Two openings in the rear wall of a mower's electrics box let in cooling air. They are also the way to the brakes' release levers when a machine has died on a bank. Each needs a cover: 400 a year.

Datum: the opening's centre. It is 270 mm wide and 72 mm high. Four M6 threads sit in the wall, 148 mm to each side and 28 mm above and below. The wall is flat down to 61 mm below the centre.

A fan for each opening blows out through slots of 2,300 mm². Your cover must let in at least twice that, as a foam filter of 268 x 70 mm and 10 mm thick goes behind it and has to be held. Keep fingers and branches out. Rain and clippings will hit it.

Since it comes off in the field, the cover is a flat plate held by four M6 screws: no hinge to clog and nothing to align. I cut it by laser from 1.5 mm DC01, without a bend, and paint it.

It measures 316 x 90 mm, so it laps the opening by 23 mm at the sides and by 9 mm above and below. Its lower edge ends 45 mm under the centre, still on the flat of the wall.

Eighteen upright slots, each 56 x 6 mm, give about 5,900 mm² of air, over two and a half times the fan's outlet. At 6 mm they keep fingers out, and the 8 mm bars between them back the foam. The filter is glued to the inside and comes away with the cover, so it can be washed, and the way to the brake is clear at once.

The part in FreeCAD (millimetres):

```python
"""Vent cover."""

import FreeCAD as App
import Part
from FreeCAD import Vector

SIDES = (-1, 1)
SHEET = 1.5
VENT_W, VENT_PITCH = 6, 14
HATCH = (270, 72)
HATCH_LAP = 18
COVER_VENTS = (56, 18)
CLEAR = {3: 3.2, 4: 4.5, 5: 5.5, 6: 6.6, 8: 9, 10: 11, 12: 13, 16: 17}


def corners(a, b, about=(0, 0)):
    return [(about[0] + i * a / 2, about[1] + j * b / 2) for i in SIDES for j in SIDES]


def slot(length, width, height):
    r = width / 2
    h = length / 2 - r
    a, b, c, d = Vector(r, -h, 0), Vector(r, h, 0), Vector(-r, h, 0), Vector(-r, -h, 0)
    wire = Part.Wire([
        Part.LineSegment(a, b).toShape(),
        Part.Arc(b, Vector(0, h + r, 0), c).toShape(),
        Part.LineSegment(c, d).toShape(),
        Part.Arc(d, Vector(0, -h - r, 0), a).toShape(),
    ])
    return Part.Face(wire).extrude(Vector(0, 0, height))


COVER_HOLES = (HATCH[0] + 26, HATCH[1] - 16)

length, width = COVER_HOLES[0] + 20, HATCH[1] + HATCH_LAP
cover = Part.makeBox(length, width, SHEET, Vector(-length / 2, -width / 2, 0))
upright = [e for e in cover.Edges if abs(e.CenterOfMass.z - SHEET / 2) < 1e-6]
cover = cover.makeFillet(6, upright)

vent = slot(COVER_VENTS[0], VENT_W, SHEET + 2)
cuts = [
    vent.translated(Vector((i - (COVER_VENTS[1] - 1) / 2) * VENT_PITCH, 0, -1))
    for i in range(COVER_VENTS[1])
]
cuts += [
    Part.makeCylinder(CLEAR[6] / 2, SHEET + 2, Vector(x, y, -1))
    for x, y in corners(*COVER_HOLES)
]
cover = cover.cut(cuts)

result = cover
Part.show(result)
```
